Please design the rear wall of the plenum, the box that joins two filter stages on a vacuum tower. The other three walls are one folded sheet, 500 mm wide outside, whose open edges this wall closes. Below is a flat plate and above a flat box bottom, 181 mm apart.

Measured from the middle of the lower edge, x to the machine's left, it must pass or carry:

- two 20 mm air tubes at x = ±150, height 89
- a junction box of about 2 kg on four M6 screws, at x = ±79, heights 52 and 132
- a relief valve M42 at x = 210, height 146
- a cable gland M16 at x = 122, height 24

Suction inside reaches 150 mbar. All edges must be airtight, since the air inside has still to pass the final filter. Five a year.

It can be one flat sheet. The full 500 × 181 mm laps over the open edges of the folded walls, so a continuous weld can reach every joint from outside.

At 150 mbar the air presses with 15 kPa. Held on all edges across 181 mm, 3 mm of steel sees about 0.5 × 0.015 × 181² / 3² = 27 MPa and bends in by about 0.1 mm, so it needs no ribs, and 3 mm also welds without burning through. I use DC01 sheet, painted.

The laser cuts all the holes in the same setting as the outline, which keeps valve, box and tubes in register. The tubes get 20.3 mm, close enough to weld round. Relief valve and gland get 42.5 and 16.5, as lock nuts hold them, and the box's screws 6.6. The relief valve's hole keeps 14 mm of sheet above it.

The model, in CadQuery:

```python
"""Plenum back. z is the height above the floor: the wall's lower edge lies at z = 1336. The outer face is at y = 0."""

import cadquery as cq

SIDES = (1, -1)
CLEAR = {3: 3.4, 5: 5.5, 6: 6.6, 8: 9, 10: 11, 12: 13.5}
FLANGE_Z = 1320
FLANGE_T = 8
GASKET_T = 2
PLATE_T = 6
PLATE_Z = FLANGE_Z + FLANGE_T + GASKET_T
PLATE_TOP = PLATE_Z + PLATE_T
PROBE_GLAND = (122, 1360)
RELIEF, RELIEF_D = (210, 1482), 42
CARTRIDGES = [(s * 150, 215) for s in SIDES]
SHEET_T = 3
PLENUM_HALF = 250
BOX_Z = 1517
PURGE_Z = 1425
PURGE_D = 20
CASE = (190, 110, 160)
CASE_Z = 1428
GLAND_D = 16

CASE_SCREWS = [(s * (CASE[0] / 2 - 16), CASE_Z + dz) for s in SIDES for dz in (-40, 40)]

back = (
    cq.Workplane("XZ")
    .moveTo(0, (PLATE_TOP + BOX_Z) / 2)
    .rect(2 * PLENUM_HALF, BOX_Z - PLATE_TOP)
    .pushPoints([(x, PURGE_Z) for x, y in CARTRIDGES])
    .circle(PURGE_D / 2 + 0.15)
    .pushPoints(CASE_SCREWS)
    .circle(CLEAR[6] / 2)
    .pushPoints([RELIEF])
    .circle(RELIEF_D / 2 + 0.25)
    .pushPoints([PROBE_GLAND])
    .circle(GLAND_D / 2 + 0.25)
    .extrude(SHEET_T)
)

result = back
```
